- Half of a split block in which a wash cart's front spray bar turns. Two blocks hold the bar, and it must lift out when they are opened.
- Datum: the bar's axis. The bar is a stainless pipe, 33.7 mm outside, and swings through 80 degrees about once a trailer.
- The block stands on a flat, 25.4 mm wide support whose top is 25.4 mm below the axis. The support has holes for M8 bolts 45 mm ahead of the axis and 45 mm behind.
- On one block, rings on the pipe leave 25.6 mm between them.
- Load: up to 300 N across the pipe.
- No grease; water and alkaline detergent all day.
- 96 halves a year.

Running wet without grease points to plastic on stainless pipe. Acetal slides well and hardly swells in water, so a small clearance lasts: the bore is 34.3 mm on the 33.7 mm pipe. Over a 25 mm width, 300 N gives about 0.35 MPa.

Each half is 25.4 mm high with half the bore in its face, so the pair closes face to face and the bolts can't pinch the pipe. The 25 mm width leaves 0.3 mm at each ring. At 124 mm long, there are 17 mm beyond each bolt's centre.

Upper and lower halves are the same piece, with two 9 mm holes. A counterbore, 17 mm wide and 10 mm deep, sinks one bolt's head; in the lower half it goes unused. For 96 a year I mill them from strip, since a mould wouldn't pay.

The part in CadQuery (millimetres):

```python
"""Bearing half. Two close on each other and let the front bar turn.
Drawn as the lower half. Origin: middle of the face that stands on the support; the bar's axis runs along x, 25.4 above it."""

import cadquery as cq

SUPPORT = 25.4
CLEAR = {4: 4.5, 6: 6.6, 8: 9, 10: 11}  # clearance holes by screw
BLOCK_L = 124
BLOCK_W = 25
BLOCK_BOLT = 45
BEARING_HALF_BORE = 34.3
COUNTERBORE_D = 17
COUNTERBORE = 10

bore = BEARING_HALF_BORE
gap = 0

block = cq.Workplane("XY").box(
    BLOCK_W, BLOCK_L, SUPPORT - gap / 2, centered=(True, True, False)
)
bar = (
    cq.Workplane("YZ")
    .center(0, SUPPORT)
    .circle(bore / 2)
    .extrude(BLOCK_W, both=True)
)
bolts = (
    cq.Workplane("XY")
    .pushPoints([(0, BLOCK_BOLT), (0, -BLOCK_BOLT)])
    .circle(CLEAR[8] / 2)
    .extrude(SUPPORT)
)
counterbore = (
    cq.Workplane("XY")
    .center(0, BLOCK_BOLT)
    .circle(COUNTERBORE_D / 2)
    .extrude(COUNTERBORE)
)

result = block.cut(bar).cut(bolts).cut(counterbore)
```
